The laser scanner of an orchard sprayer looks out to both sides from this support. Measure from the top face of the 50 mm square bar on which it stands, at the bar's centreline.

- The scanner's bracket lies against a vertical face 20 mm forward of the centreline.
- Two M8 bolts hold the bracket, 240 and 290 mm up. Each runs fore and aft in a 14 mm steel sleeve.
- The scanner's axis is 365 mm up; its housing begins 335 mm up.
- Scanner and bracket weigh 0.6 kg.
- A branch may strike the scanner with 200 N.
- The fan turns at 2,800 rpm (47 Hz), and the scan mustn't shake with it.
- Rain, dust and spray.
- One per machine, 25 machines a year.

Stiffness matters more than strength here. A 40 × 40 × 3 mm box section in S235 puts its front face at the required 20 mm when it stands centred on the bar. With its foot taken as rigid and 0.6 kg at the scanner's axis, its first bending frequency is near 200 Hz, well above the fan's 47 Hz. The branch strike gives 200 N × 365 mm = 73 N m, or about 15 MPa.

The mast is 310 mm high. That leaves 20 mm above the upper bolt and ends 25 mm below the scanner's housing. Two 14 mm holes run fore and aft for the sleeves.

A square tube needs only two saw cuts and two drilled holes, and its foot is welded all round to the bar. The top is left open for a plastic cap. Rain that creeps past the cap would rust the bare wall and might split it in a frost if it stood inside. It runs out at the open foot: the bar has a 6 mm drain hole there, straight down through its upper and lower walls under the middle of the mast. So the mast needs no drain hole of its own.

The part in CadQuery (millimetres):

```python
"""Mast."""

import cadquery as cq

M8_HOLE = 9
CRUSH_WALL = 2.5  # tubes that are welded through hollow sections where bolts pass
M8_SEAT = M8_HOLE + 2 * CRUSH_WALL
LIGHT, TUBE_WALL, CORNER_INSIDE = 40, 3, 2
FRONT_TOP = 1250
MAST_TOP = 1560
MAST_BOLT_Z = (1490, 1540)


def box_section(size, length, wall=TUBE_WALL):
    outside = (
        cq.Workplane("XY")
        .rect(size, size)
        .extrude(length)
        .edges("|Z")
        .fillet(wall + CORNER_INSIDE)
    )
    inside = (
        cq.Workplane("XY")
        .rect(size - 2 * wall, size - 2 * wall)
        .extrude(length)
        .edges("|Z")
        .fillet(CORNER_INSIDE)
    )
    return outside.cut(inside)


cross_holes = (
    cq.Workplane("XZ")
    .pushPoints([(0, z - FRONT_TOP) for z in MAST_BOLT_Z])
    .circle(M8_SEAT / 2)
    .extrude(LIGHT, both=True)
)

result = box_section(LIGHT, MAST_TOP - FRONT_TOP).cut(cross_holes)
```
